The column of a robot workstation ends in this part, which joins it to the deck.

From the column's axis and the deck's top face:
- Column: square tube, 160 mm outside, 8 mm wall, standing centrally.
- Four upright ribs, 10 mm thick, run 75 mm outward from the middle of the column's faces and stand on this part.
- Deck: 25 mm thick, with eight M12 threads through it at x = ±140 mm, y = ±46.7 and ±140 mm.
- The cabinet's flange begins at x = -176 mm.
- Peak tilting moment 1,530 N m, in any direction.
- Dry cabinet interior.
- Quantity: 300 a year.

A flat plate of S235 does this job: it welds to the column and needs no shaping beyond its outline. I make it 330 mm square. That gives the screws 25 mm to the edge, carries the ribs to their ends at 155 mm, and stays 11 mm off the cabinet's flange.

If the column tips about one edge, the far row of four screws pulls 1,530 / 0.305 = 5.0 kN. The row lies 60 mm outside the column's face, so there the plate bends with 300 N m. The edge it tips on presses back with the same 5.0 kN, 85 mm outside the opposite face, and bends it with 426 N m. At 20 mm thick and 330 mm wide that is 19 MPa, before the ribs help. The thickness also suits a stock M12 × 45 screw, which fills the deck's 25 mm of thread.

The outline is laser cut with 10 mm corners. The eight 13.5 mm holes are drilled in a jig to match the deck.

The part in FreeCAD (millimetres):

```python
"""Column foot."""

import FreeCAD as App
import Part
from FreeCAD import Vector

CLEAR = {2.5: 2.9, 3: 3.4, 4: 4.5, 5: 5.5, 6: 6.6, 8: 9, 10: 11, 12: 13.5}  # ISO 273
COLUMN_FOOT = (330, 20)
COLUMN_BOLTS = 280


def column_bolts():
    return [(x, y) for x in (-COLUMN_BOLTS / 2, COLUMN_BOLTS / 2) for y in (-COLUMN_BOLTS / 2, -COLUMN_BOLTS / 6, COLUMN_BOLTS / 6, COLUMN_BOLTS / 2)]


def column_foot_holes():
    return [Part.makeCylinder(CLEAR[12] / 2, COLUMN_FOOT[1], Vector(x, y, 0)) for x, y in column_bolts()]


side, thickness = COLUMN_FOOT
part = Part.makeBox(side, side, thickness, Vector(-side / 2, -side / 2, 0))
corners = [e for e in part.Edges if e.BoundBox.ZLength > thickness / 2]
part = part.makeFillet(10, corners)
part = part.cut(column_foot_holes())

result = part
Part.show(result)
```
